- Guards the drive's gearbox under a shear's table. Cut strips slide past below.
- Zero: cutting line at table height, mid-machine; x right, y rearward, z up.
- Gearbox: x 705 to 1030, 210 mm diameter about y -300, z -225; sump 208 mm wide about the same y, down to z -360. The motor continues to the left and needs air.
- Right: a 20 mm plate, x 1030 to 1050. Its front edge runs at y -425 down to z -230, slopes to y -410 at z -250, then drops to z -335. Rearward it reaches y -15. Another cover begins at x 1046.
- Rear: the bed, rear face y -30, lower edge z -335, right end x 1030, corner cut 60 x 30.
- Front: the apron ends at z -113.
- Below: a 30 degree chute, at z -457 under y -30.
- It comes off forward, for access to blade adjusting screws.
- It carries only itself. 60 a year.

One folded sheet covers the gearbox from front, below and behind. DC01, 2 mm thick, is laser cut and bent four times; at 60 a year a pressing tool would not pay. The left end, at x 712, stays open for the motor.

The sheet's inside clears the sump by 6 mm in front and by 3 mm below. Two 37 degree bends step the front wall back by 15 mm, so that it lies on both parts of the side plate's edge.

At the rear a flange rises to z -300 and laps the bed by up to 35 mm. It is notched from x 1029, where the side plate runs past the bed. The right end stops 3 mm before the next cover.

Four M6 screws hold it, two in front and two in the bed. Lowered just over 60 mm it passes under bed and sump; the chute leaves about 90. Its edges are broken by 0.4 mm.

CAD program (CadQuery, mm):

```python
"""Gear cover."""

from math import atan2, tan
import cadquery as cq

CLEAR = {4: 4.5, 5: 5.5, 6: 6.6, 8: 9, 10: 11, 12: 13.5, 16: 17.5}  # ISO 273 clearance holes
EDGE_BREAK, THIN_EDGE_SHARE = 0.5, 0.2  # the chamfer on cut edges that a hand meets; on thin sheet, its share of the thickness
INNER = 1050
WALL = 10
FRONT = -435
SHEET = 2
CHEEK_T, CHEEK_FRONT = 20, FRONT + WALL
BED_HALF = INNER - CHEEK_T
BED_Y = (-70, -30)
BED_BOTTOM = -335
GEAR_COVER_X, GEAR_COVER_Y = (712, INNER - 7), -410
GEAR_COVER = [(CHEEK_FRONT, -115), (CHEEK_FRONT, -235), (GEAR_COVER_Y, -255), (GEAR_COVER_Y, -363), (BED_Y[1], -363), (BED_Y[1], -300)]
GEAR_COVER_SCREWS = [(INNER - 13, -128), (INNER - 13, -270)]  # (x, z)
GEAR_COVER_REAR_X, GEAR_COVER_REAR_Z = (750, 930), -315

# The outer face of the sheet, corner by corner
drop = SHEET * tan(atan2(GEAR_COVER_Y - CHEEK_FRONT, 20) / 2)
OUTSIDE = [
    (CHEEK_FRONT - SHEET, -115),
    (CHEEK_FRONT - SHEET, -235 - drop),
    (GEAR_COVER_Y - SHEET, -255 - drop),
    (GEAR_COVER_Y - SHEET, -363 - SHEET),
    (BED_Y[1] + SHEET, -363 - SHEET),
    (BED_Y[1] + SHEET, -300),
]


def round_bends(body, corners, radius):
    """Fillets the edges along x at the given (y, z) corners."""
    middle = sum(GEAR_COVER_X) / 2
    edges = [body.edges(cq.selectors.NearestToPointSelector((middle, y, z))).val() for y, z in corners]
    return body.newObject(edges).fillet(radius)


def gear_cover_blank():
    cover = (
        cq.Workplane("YZ", origin=(GEAR_COVER_X[0], 0, 0))
        .polyline(GEAR_COVER + OUTSIDE[::-1])
        .close()
        .extrude(GEAR_COVER_X[1] - GEAR_COVER_X[0])
    )
    # The second bend turns the other way
    cover = round_bends(cover, [GEAR_COVER[1], OUTSIDE[2], GEAR_COVER[3], GEAR_COVER[4]], SHEET)
    cover = round_bends(cover, [OUTSIDE[1], GEAR_COVER[2], OUTSIDE[3], OUTSIDE[4]], 2 * SHEET)

    # Notch under the side plate, which runs past the bed
    notch = cq.Workplane("XY", origin=(BED_HALF - 1, BED_Y[1] - 2 * SHEET, BED_BOTTOM - 1)).box(
        INNER - BED_HALF + 1, 4 * SHEET, 1 - BED_BOTTOM, centered=False
    )
    front_holes = (
        cq.Workplane("XZ", origin=(0, GEAR_COVER_Y, 0))
        .pushPoints(GEAR_COVER_SCREWS)
        .circle(CLEAR[6] / 2)
        .extrude(GEAR_COVER_Y - CHEEK_FRONT + SHEET)
    )
    rear_holes = (
        cq.Workplane("XZ", origin=(0, BED_Y[1] + SHEET, 0))
        .pushPoints([(x, GEAR_COVER_REAR_Z) for x in GEAR_COVER_REAR_X])
        .circle(CLEAR[6] / 2)
        .extrude(SHEET)
    )
    return cover.cut(notch).cut(front_holes).cut(rear_holes)


# Break the long edges of the cut faces; the flat bottom of the sheet is not one of these
result = (
    gear_cover_blank()
    .faces("|X or |Z")
    .filter(lambda face: face.Center().z > GEAR_COVER[3][1] + 1)
    .edges()
    .filter(lambda edge: abs(edge.Length() - SHEET) > 1e-3)
    .chamfer(min(EDGE_BREAK, THIN_EDGE_SHARE * SHEET))
)
```
